If a robot's shoulder overruns, the arm hits a urethane pad. The pad is spent by a full blow and must be changed on site with one hand tool. Design the piece that carries the pad on the turret. Datum: the centre of the pad's base.

- Pad: 32 × 32 mm, 20 mm high, bonded to this piece.
- Seat: a milled flat on an iron casting, free from x = −32 to 22 and y = −30 to 30.
- Threads in the seat: two M4 at (−22, ±10), for button-head screws 8 mm long.
- Load: up to 155 kN, square to the seat, through the pad.
- Wash water and dust.
- Two per robot, 600 a year.

The blow goes straight through this piece into the casting, so it works in plain compression: 155 kN over the pad's 32 × 32 mm is about 150 MPa. Mild steel S235 takes that without yielding, and the screws carry none of it. They only keep the pad in place.

The plate is 44 × 32 mm and 3 mm thick. It ends flush with the pad on three sides and runs 12 mm beyond it on the fourth, where two 4.5 mm holes take the screws. Their 7.6 mm heads clear the pad by about 2 mm, so a key reaches them with the pad bonded on. With 3 mm of plate, an 8 mm screw keeps 5 mm of thread.

The flat outline is laser cut, deburred and zinc plated all over, 8 µm thick, before the pad is bonded on. Blackening alone soon rusts under wash water, and the rust can creep under the pad's bond.

The model, in FreeCAD:

```python
"""J2 stop plate. The origin is on the seat, under the pad's centre; the pad's base is at z = 3."""

import FreeCAD as App
import Part
from FreeCAD import Vector

M4_CLEAR = 4.5
STOP_PLATE = (44, 32, 3, (-6, 0))  # width, height, corner radius, centre
STOP_PLATE_THICK = 3  # before zinc plating, which adds 0.008 a side
J2_STOP_SCREWS = [(-22, -10), (-22, 10)]


def oblong(width, height, r, about, thick):
    """A plate with rounded corners, its base at z = 0."""
    corner = Vector(about[0] - width / 2, about[1] - height / 2, 0)
    box = Part.makeBox(width, height, thick, corner)
    upright = [e for e in box.Edges if e.BoundBox.ZLength > thick / 2]
    return box.makeFillet(r, upright)


def cleared(body, places, d, thick):
    """The body with the clearance holes for a set of screws."""
    holes = [Part.makeCylinder(d / 2, thick + 2, Vector(x, y, -1)) for x, y in places]
    return body.cut(holes)


plate = oblong(*STOP_PLATE, STOP_PLATE_THICK)
plate = cleared(plate, J2_STOP_SCREWS, M4_CLEAR, STOP_PLATE_THICK)

result = plate
Part.show(result)
```
